Students register this head with an optical tracker and then steer a needle to it, so it needs real facial landmarks at life size. 40 a year.

Origin: the stand's top, midway between two wooden pins; the face looks toward -y. The pins are 8 mm thick, rise 19 mm and stand at x = ±58. The head is lifted off them by hand.

Four marker posts are bonded on. Each has an 18 mm round foot and a 4.7 mm peg, 6 mm long.

| Foot's centre | Direction |
|---|---|
| (-43, -18, 279) | (-4, -1, 9) |
| (24, -48, 278) | (2, -4, 9) |
| (52, -10, 272) | (6, -1, 8) |
| (20, 58, 277) | (2, 6, 8) |

The posts mustn't shift once registered. Loads are light touches and handling. Room: 170 mm wide, 220 mm deep, 330 mm high.

Eye sockets, cheek hollows, a nose opening and teeth give the landmarks, and they undercut the shape in several directions. A mould would need many loose pieces. Printing in PA12 powder makes them at no extra cost, and at 40 a year no tool has to be repaid. The head is then painted.

It is a hollow shell with 4 mm walls, tough enough for handling. The neck is 142 mm across and open below, so loose powder runs out and the head stands steadily.

Inside the neck, two blocks hold 9 mm holes, 20 mm deep, for the 19 mm pins. With 8.3 mm holes the head could jam on them: the play would be only 0.3 mm, and a print can err by about 0.3 mm on a hole's width and by 0.3%, or 0.35 mm, on the 116 mm between the holes. At 9 mm the play is 1 mm, and the tightest print still leaves 1 - 0.3 - 0.35 = 0.35 mm of it. The markers ride on the head, so this play doesn't upset the registration.

Each marker post gets a flat seat of 18.5 mm, square to its direction, and a 5 mm hole, 7 mm deep. Behind every seat the wall is thickened to 10 mm, so the peg is bonded in solid nylon and the marker can't flex with the shell.

CAD program (CadQuery, mm):

```python
"""Skull."""

import math
import cadquery as cq

DOWEL = (8, 30)
NECK = (142, 104)
SKULL_ROWS = [(72, -86, -56, 17, 2.2), (82, -93, -30, 30, 2.2), (102, -93, 20, 46, 2.2), (122, -94, 50, 52, 2.2), (140, -91, 70, 57, 2.4), (160, -89, 84, 69, 2.8),
              (184, -87, 93, 69, 2.8), (208, -92, 97, 68, 2.6), (236, -88, 95, 70, 2.3), (262, -74, 83, 62, 2.2), (282, -50, 58, 42, 2.1), (291, -27, 35, 23, 2), (294, -7, 15, 8, 2)]
FIDUCIALS = [((-43, -18, 279), (-4, -1, 9)), ((24, -48, 278), (2, -4, 9)), ((52, -10, 272), (6, -1, 8)), ((20, 58, 277), (2, 6, 8))]
SKULL_WALL = 4
SKULL_PINS = [(-58, 0), (58, 0)]


def polar(radius, angle):
    return radius * math.cos(math.radians(angle)), radius * math.sin(math.radians(angle))


def row_at(rows, station):
    """A row between the given ones, on curves that never overshoot them."""
    steps = [b[0] - a[0] for a, b in zip(rows, rows[1:])]
    rates = [[(v - u) / h for u, v in zip(a, b)] for a, b, h in zip(rows, rows[1:], steps)]
    slopes = [rates[0], *([2 * p * q / (p + q) if p * q > 0 else 0 for p, q in zip(a, b)] for a, b in zip(rates, rates[1:])), rates[-1]]
    k = min(max(sum(r[0] <= station for r in rows) - 1, 0), len(steps) - 1)
    t, h = (station - rows[k][0]) / steps[k], steps[k]
    return [(1 + 2 * t) * (1 - t) ** 2 * a + t * (1 - t) ** 2 * h * p + t * t * (3 - 2 * t) * b + t * t * (t - 1) * h * q for a, b, p, q in zip(rows[k], rows[k + 1], slopes[k], slopes[k + 1])]


def skin_point(rows, station, angle, grow=0):
    """A point of the skin through rows (z, y0, y1, half width, fullness), moved out along its normal by grow."""
    def point(z, a):
        _, y0, y1, half, n = row_at(rows, z)
        c, s = polar(1, a)
        r = (abs(c) ** n + abs(s) ** n) ** (-1 / n)
        return cq.Vector(-half * r * s, (y0 + y1) / 2 + (y1 - y0) / 2 * r * c, z)
    normal = (point(station, angle + 0.1) - point(station, angle - 0.1)).cross(point(station + 0.1, angle) - point(station - 0.1, angle)).normalized()
    flat = cq.Vector(normal.x, normal.y, 0)
    return point(station, angle) + flat * (grow / flat.Length ** 2)


def even_stations(rows, first, last, count):
    """Stations at even steps along the skin, so closer together where it closes."""
    fine = [row_at(rows, first + (last - first) * k / 400) for k in range(401)]
    run = [0]
    for a, b in zip(fine, fine[1:]):
        run.append(run[-1] + math.hypot(b[0] - a[0], max(abs(v - u) for u, v in zip(a[1:4], b[1:4]))))
    stations = []
    for k in range(count):
        s = run[-1] * k / (count - 1)
        i = min(sum(length <= s for length in run), 400) - 1
        stations.append(fine[i][0] + (last - first) / 400 * (s - run[i]) / (run[i + 1] - run[i]))
    return stations


def skin(rows, grow=0, span=None, count=18):
    """A smooth solid along z through the rows."""
    wires = []
    for station in even_stations(rows, *(span or (rows[0][0], rows[-1][0])), count):
        points = [skin_point(rows, station, 10 * j, grow) for j in range(36)]
        wires.append(cq.Wire.assembleEdges([cq.Edge.makeSpline(points, periodic=True, parameters=list(range(37)))]))
    return cq.Workplane(obj=cq.Solid.makeLoft(wires))


def spun(corners):
    """A round piece about z, from the (radius, z) corners of half its section."""
    return cq.Workplane("XZ").polyline(corners).close().revolve(360, (0, 0, 0), (0, 1, 0))


def egg(at, radii, lean=0):
    ball = cq.Solid.makeSphere(1, angleDegrees1=-90).rotate(cq.Vector(0, 0, 0), cq.Vector(0, 1, 0), 90)
    stretched = ball.transformGeometry(cq.Matrix([[radii[0], 0, 0, 0], [0, radii[1], 0, 0], [0, 0, radii[2], 0]]))
    return cq.Workplane(obj=stretched.moved(cq.Location(cq.Vector(*at), cq.Vector(0, 1, 0), lean)))


def skull_hollows(grow):
    """The orbits, the hollows under the cheekbones and the temples."""
    hollows = (((32, -88, 188), (23, 36, 20), -12), ((58, -62, 132), (17, 30, 20), 0), ((76, -36, 212), (11, 38, 26), 0))
    return [egg((s * x, y, z), [radius + grow for radius in radii], s * lean) for (x, y, z), radii, lean in hollows for s in (-1, 1)]


r, top, wall = NECK[0] / 2, NECK[1], SKULL_WALL

neck = (
    spun([(0, 0), (r, 0), (r, top - 8), (r - 22, top + 6), (r - 30, top + 35), (0, top + 35)])
    .edges("<Z").fillet(2)
    .edges(cq.selectors.NearestToPointSelector((0, 0, top - 8))).fillet(12)
)
skull = skin(SKULL_ROWS, count=26).union(neck)
for hollow in skull_hollows(0):
    skull = skull.cut(hollow)

nose = (
    cq.Workplane("XZ", origin=(0, -66, 0))
    .polyline([(0, 176), (-17, 142), (0, 147), (17, 142)]).close()
    .extrude(40)
    .edges(">Z").fillet(3)
    .edges("<X or >X").fillet(7)
    .edges(cq.selectors.NearestToPointSelector((0, -86, 147))).fillet(2)
)
skull = skull.cut(nose)

# teeth
bite = skin(SKULL_ROWS, -1.8, (100, 130), 5)
gaps = (
    cq.Workplane("XY", origin=(0, -82.5, 115))
    .box(68, 55, 2)
    .rarray(7, 1, 9, 1).box(1.2, 55, 20)
)
skull = skull.cut(gaps.cut(bite))

throat = spun([(0, -1), (r - wall, -1), (r - wall, top - 13), (r - 24, top + 2), (r - 34, top + 30), (0, top + 30)])
room = skin(SKULL_ROWS, -wall, (92, 284), 18)
for hollow in skull_hollows(wall):
    room = room.cut(hollow)
room = room.cut(cq.Workplane("XY", origin=(0, -86, 159)).box(44, 48, 42))
skull = skull.cut(room).cut(throat)

skull = skull.union(cq.Workplane("XY").pushPoints(SKULL_PINS).box(20, 16, 24, centered=(True, True, False)))
fiducial_places = [cq.Plane(origin=at, normal=way) for at, way in FIDUCIALS]
for place in fiducial_places:
    skull = skull.union(cq.Workplane(place).circle(9).extrude(-10))
for place in fiducial_places:
    skull = skull.cut(cq.Workplane(place).circle(18.5 / 2).extrude(12))
    skull = skull.cut(cq.Workplane(place).circle(5 / 2).extrude(-7))
skull = skull.cut(cq.Workplane("XY").pushPoints(SKULL_PINS).circle((DOWEL[0] + 1) / 2).extrude(20))  # the pins' play outdoes a print's errors

result = skull
```
